Please design the piece between a robot's tool flange and the sprung mount that holds its welding torch.

The flange is ISO 9409-1-40-4-M6: a 25 H7 recess, four M6 threads on a 40 mm circle at 45°, and a 6 H7 dowel hole, 6 mm deep, at 0° on that circle. The mount is 80 mm across. It has a 16 mm pilot, 4 mm long, four M5 screws on a 66 mm circle at 45° that reach 10 mm out of its back, and an 8 mm locating hole, 6 mm deep, 20 mm from the axis at 0°.

After a torch crash and repair, the wire must return to the same point. The last axis twists the joint with up to 23 Nm. Keep it short and light, as it counts against a 5 kg payload. Spatter lands on it. One per robot, 800 a year.

Returning to the same point means locating both neighbours without play that matters. A 3 mm spigot, 24.96 mm across, centres the piece in the flange, and a 16 mm bore centres the mount. One stepped diamond pin sets the angle of both: its 8 mm shank is pressed through a reamed hole and enters the mount, and its 6 mm head enters the flange.

The piece is a turned disc of 6061-T6, 78 mm across, anodised black. Its body is 14 mm thick. The M6 heads sink into counterbores 6.5 mm deep, so that the mount sits flat, and 7.5 mm remain under them. The M5 threads run right through and take the full 10 mm of screw.

Friction carries the twist: 4 × 9 kN × 0.15 × 20 mm = 108 Nm, against 23 Nm. The pin only locates.

Both screw circles stand at 45°, and 5 mm of metal remains between counterbore and thread.

The part in OpenSCAD (millimetres):

```openscad
// Mount adapter.

$fn = 96;

CLEAR = 6.6;  // for M6
LEAD_IN = 0.5;
PLAY = 0.04;  // comes off a spigot or shaft that slides into its seat
DIAMOND_SHANK_D = 8;  // a thicker shank is kept in by the mating face
ADAPTER_L = 14;
MOUNT_D = 80;

SPIGOT_D = 25 - PLAY;
SPIGOT_L = 3;
BORE_D = 16;
COUNTERBORE_D = 11;
COUNTERBORE_DEPTH = 6.5;
MOUNT_SCREW_D = 5;

// [count, circle, first] of screws
TOOL_RING = [4, 40, 45];  // ISO 9409-1-40-4-M6
MOUNT_RING = [4, 66, 45];
TOOL_DOWEL = [20, 0];

top = SPIGOT_L + ADAPTER_L;
eps = 0.01;


module circle_of(ring) {
    for (k = [0 : ring[0] - 1])
        rotate(ring[2] + k * 360 / ring[0])
            translate([ring[1] / 2, 0, 0])
                children();
}

// A hole through the flange
module drilled(d) {
    translate([0, 0, SPIGOT_L - eps])
        cylinder(d = d, h = ADAPTER_L + 2 * eps);
}

module spotfaced(d, depth) {
    translate([0, 0, top - depth])
        cylinder(d = d, h = depth + eps);
}

// The turned shape, each proud corner chamfered
module turned() {
    spigot = SPIGOT_D / 2;
    flange = (MOUNT_D - 2) / 2;
    bore = BORE_D / 2;
    rotate_extrude($fn = 192)
        polygon([
            [spigot - LEAD_IN, 0],
            [spigot, LEAD_IN],
            [spigot, SPIGOT_L],
            [flange - LEAD_IN, SPIGOT_L],
            [flange, SPIGOT_L + LEAD_IN],
            [flange, top - LEAD_IN],
            [flange - LEAD_IN, top],
            [bore + LEAD_IN, top],
            [bore, top - LEAD_IN],
            [bore, LEAD_IN],
            [bore + LEAD_IN, 0]
        ]);
}

difference() {
    turned();

    // tool screws
    circle_of(TOOL_RING) drilled(CLEAR);

    // counterbores
    circle_of(TOOL_RING) spotfaced(COUNTERBORE_D, COUNTERBORE_DEPTH);

    // diamond pin
    translate(TOOL_DOWEL) drilled(DIAMOND_SHANK_D);

    // mount screws
    circle_of(MOUNT_RING) drilled(MOUNT_SCREW_D);
}
```
